Twin caster wheels share one fixed axle, and three identical rings keep them apart from each other and from the fork. 360 rings a year.

Along the axle, the fork's faces are 180 mm apart. Between them stand two wheels, each 80 mm wide, and a pack of shims about 1 mm thick at either end. The rings take up the rest equally: one between the wheels and one outside each. Polyurethane tyres bulge under load, so they need at least 5 mm between them.

The axle is 39.98 mm in diameter. Each wheel's sealed bearings lie flush with its sides. Their inner rings stand still and measure 54 mm over the shoulder; everything outside that turns. A nut on the axle clamps the whole stack through the inner rings. Expect damp floors and dirt.

Length follows from the stack: 180 − 160 − 2 = 18 mm, shared by three rings, so 6 mm each. That also gives the tyres 1 mm more than they need.

The outside is 52 mm. It bears on the still inner ring and stays 1 mm inside its 54 mm shoulder, clear of anything that turns. The bore of 40.2 mm slides over the axle by hand.

After 0.5 mm chamfers, each face still has about 710 mm² to pass on the nut's clamping force, so mild steel S235 is ample.

Thick tube already has most of the hole, so each ring is turned and parted off in one chucking. Zinc plating keeps off rust from the damp.

The model, in OpenSCAD:

```openscad
// Axle spacer.

$fn = 96;

caster_bearing = [40, 80, 28];
caster_gap = 6;
caster_spacer_d = 52;

length = caster_gap;
inside = caster_bearing[0] + 0.2;
chamfer = 0.5;

// The section of the ring, chamfered at its four corners.
module half_section(r1, r2, h, c) {
    polygon([
        [r1, c], [r1 + c, 0],
        [r2 - c, 0], [r2, c],
        [r2, h - c], [r2 - c, h],
        [r1 + c, h], [r1, h - c]
    ]);
}

rotate_extrude()
    half_section(inside / 2, caster_spacer_d / 2, length, chamfer);
```
